Design the moving bolt of a latch that holds a rack door on its post. Lengths run from the free-end edge of the latch's hole toward the hinge; depths run from the door's front.

- The post's edge is at -11.2. Its flange, 1.5 to 3 mm thick, lies against the door's back, 1.62 deep.
- Guide: 19 mm wide, narrowing 1° a side, between a frame at depth 0 and a bridge at 10.5. The bridge's top runs from 10.35 to 29.25 and bears from 12.8 on.
- Finger window from 9.8 to 30.8, 19 wide.
- Rear stop at 40.3. The spring seats there: 8 mm outside, 14 long when shut, axis 6.1 deep, 4.3 N rising 1.08 N/mm.
- Holds a 50 N tug with under 1 mm of play; released by one finger at 20 N or less.
- Slamming the door must work it, at 40 N or less.
- It must stay in its guide when the latch is out of the door.
- At most 16 mm deep. 4,000 a year.

One bolt has to suit posts from 1.5 to 3 mm thick, so its holding face is a wedge. It lies 3.2 mm deep at the post's edge and 5.3 at the tip, 5 mm further on. The body has 0.15 mm of play above and below, which lets the nose drop 0.5 mm under a tug. On a 1.5 mm post the play is then 3.2 + 0.5 - 1.6 - 1.5, about 0.6 mm.

The rear end is at 32.8, giving a 7.5 mm stroke that clears the post by 2.5. The spring then pushes back with 12.4 N. A shoulder meets the hole's edge and stops the bolt at its full reach.

Behind the tip a crowned ramp, as long as the stroke, lets the post push the bolt back on slamming. I estimate 15 to 27 N, to be tested.

Acetal slides well and moulds in two halves. The nose is cored into four ribs under a 1.5 mm skin, 1.3 to 1.4 at the holding face, since a solid lump would sink. The finger pocket is 15 mm long and 8.7 deep. Two cheeks guide the spring, and a small tooth under each catches behind the bridge.

The model, in CadQuery:

```python
"""Latch slider.

x runs toward the hinge from the front edge of the bezel (the guide's frame), 1.2 mm before the hole's edge;
z runs outward from the door's front, so depths are negative.
"""

import math
import cadquery as cq

POST_OPENING = 450
T = 1.5  # the door's sheet
LATCH_X = -215
BEZEL_L = 45
WINDOW_X0 = 11
WINDOW_W = 19
WALL, DRAFT, INNER_R = 1.5, 1, 0.4  # of the moulding
SHUT_OFF = math.tan(math.radians(3))  # lean of the faces on which the halves of a mould pass each other
PLAY, GUIDE_PLAY = 0.2, 0.15  # a side: across, and above and below the slider
SHEET_PLAY = 0.25  # for the sheet's tolerance and its two coats
CUTOUT_L = 42.6
FLOOR_Z = -10.5
FLOOR_X1 = 31
FLOOR_R = 1
TOE_DROP = 0.6
SEAT_X = 41.5
CUTOUT_X0 = (BEZEL_L - CUTOUT_L) / 2
UNDER_Z = -T - SHEET_PLAY  # the slider's pad lies behind the sheet
STROKE = 7.5
POCKET_X1, POCKET_SAG, POCKET_R = 26, 1.5, 1.5
NOSE_OVERLAP = 5  # behind a thin post
GRIP, GRIP_TIP = 3.2, 5.3  # bezel to the holding face at the post's edge and at its tip: a self-locking wedge for posts 1.5 to 3.3 thick
NOSE_STEP_X, PAD_X = -8, -2
NOSE_LAND, NOSE_Z, RAMP_SAG = 0.5, -14.3, 0.3  # crowned slam ramp, as long as the stroke
RIB_T, RIB_PITCH, RIB_DRAFT = 1.1, 5.7, 0.6
TOOTH_L, TOOTH_H, TOOTH_W = 2.5, 0.6, 1.1  # snap over the bridge and keep the slider in a latch that is out of its door
LEDGE_CHAMFER = 0.4  # leads the ledge under the bezel
SLIDER_W = WINDOW_W - 2 * PLAY
SLIDER_TOP, SLIDER_BOTTOM = -GUIDE_PLAY, FLOOR_Z + GUIDE_PLAY
SLIDER_X1 = SEAT_X - STROKE
TOOTH_X = FLOOR_X1 + SHUT_OFF * FLOOR_Z + PLAY
POST_X = -POST_OPENING / 2 - LATCH_X
NOSE_X = POST_X - NOSE_OVERLAP
STEP_Z = -GRIP + (NOSE_STEP_X - POST_X) * (GRIP_TIP - GRIP) / NOSE_OVERLAP
SLIDER_BACK = [(NOSE_X, -GRIP_TIP), (NOSE_STEP_X, STEP_Z), (NOSE_STEP_X + SHUT_OFF * (UNDER_Z - STEP_Z), UNDER_Z), (PAD_X, UNDER_Z),
               *[(CUTOUT_X0 + SHUT_OFF * (z + T), z) for z in (UNDER_Z - TOE_DROP, SLIDER_TOP)],
               (SLIDER_X1 - LEDGE_CHAMFER, SLIDER_TOP), (SLIDER_X1, SLIDER_TOP - LEDGE_CHAMFER)]
SPRING_D = 8
SPRING_X = POCKET_X1 + WALL
LOW_X = (False, True)


def finger_pocket():
    half, corner_x = SLIDER_W / 2 - WALL, POCKET_X1 - POCKET_SAG
    mouth = (
        cq.Sketch()
        .segment((corner_x, half), (WINDOW_X0, half))
        .segment((WINDOW_X0, half), (WINDOW_X0, -half))
        .segment((WINDOW_X0, -half), (corner_x, -half))
        .arc((corner_x, -half), (POCKET_X1, 0), (corner_x, half))
        .assemble()
        .vertices()
        .fillet(POCKET_R)
    )
    return (
        cq.Workplane("XY", origin=(0, 0, SLIDER_TOP))
        .placeSketch(mouth)
        .extrude(-(SLIDER_TOP - SLIDER_BOTTOM - WALL), taper=DRAFT)
        .faces("<Z")
        .edges()
        .fillet(WALL / 2)
    )


def nose_coring():
    """Three lanes between the ribs of the nose, under a skin of one wall."""
    skin = [(NOSE_X - WALL, -GRIP_TIP - WALL - NOSE_LAND), (NOSE_STEP_X + WALL, UNDER_Z - WALL), (PAD_X, UNDER_Z - WALL),
            (CUTOUT_X0, UNDER_Z - TOE_DROP - WALL), (CUTOUT_X0 + WALL, UNDER_Z - TOE_DROP - WALL), (CUTOUT_X0 + WALL, SLIDER_TOP - WALL), (WINDOW_X0, SLIDER_TOP - WALL)]
    under_skin = (
        cq.Workplane("XZ")
        .polyline([*skin[::-1], (NOSE_X - WALL, NOSE_Z), (WINDOW_X0, NOSE_Z)])
        .close()
        .extrude(SLIDER_W, both=True)
    )
    return (
        cq.Workplane("XY", origin=(NOSE_X - WALL, 0, NOSE_Z))
        .rarray(1, RIB_PITCH, 1, 3)
        .rect(WINDOW_X0 - NOSE_X, RIB_PITCH - RIB_T, centered=LOW_X)
        .extrude(-NOSE_Z, taper=RIB_DRAFT)
        .intersect(under_skin)
        .edges()
        .filter(lambda edge: edge.Center().z > NOSE_Z + PLAY)
        .fillet(INNER_R)
    )


lean = math.tan(math.radians(DRAFT))
half, foot = SLIDER_W / 2, SLIDER_W / 2 - lean * (SLIDER_TOP - NOSE_Z)
ledge_z, cheek_pitch = SLIDER_TOP - WALL, SPRING_D + WALL + 2 * PLAY
ramp = (NOSE_X, -GRIP_TIP - NOSE_LAND), (NOSE_X + STROKE, NOSE_Z)

# nose, body and ledge
slider = (
    cq.Workplane("XZ")
    .polyline([ramp[1], (CUTOUT_X0, SLIDER_BOTTOM), (SPRING_X - lean * (ledge_z - SLIDER_BOTTOM), SLIDER_BOTTOM), (SPRING_X, ledge_z),
               (SLIDER_X1, ledge_z), *SLIDER_BACK[::-1], ramp[0]])
    .sagittaArc(ramp[1], -RAMP_SAG)
    .close()
    .extrude(half, both=True)
)

# drafted sides
sides = (
    cq.Workplane("YZ")
    .polyline([(-half, SLIDER_TOP), (-foot, NOSE_Z), (foot, NOSE_Z), (half, SLIDER_TOP)])
    .close()
    .extrude(BEZEL_L, both=True)
)
slider = slider.intersect(sides).edges("|X").edges("<Z").fillet(FLOOR_R)

# cheeks of the spring's channel
cheeks = (
    cq.Workplane("XY", origin=(POCKET_X1, 0, ledge_z))
    .rarray(1, cheek_pitch, 1, 2)
    .rect(SLIDER_X1 - POCKET_X1 - PLAY, WALL, centered=LOW_X)
    .extrude(SLIDER_BOTTOM - ledge_z, taper=DRAFT)
)
slider = slider.union(cheeks)

# a tooth under each
for y in (-cheek_pitch / 2, cheek_pitch / 2):
    tooth = (
        cq.Workplane("XZ", origin=(TOOTH_X, y, SLIDER_BOTTOM))
        .polyline([(0, 0), (0, -TOOTH_H), (TOOTH_H, -TOOTH_H), (TOOTH_L, 0)])
        .close()
        .extrude(TOOTH_W / 2, both=True)
    )
    slider = slider.union(tooth)

result = slider.cut(finger_pocket()).cut(nose_coring())
```
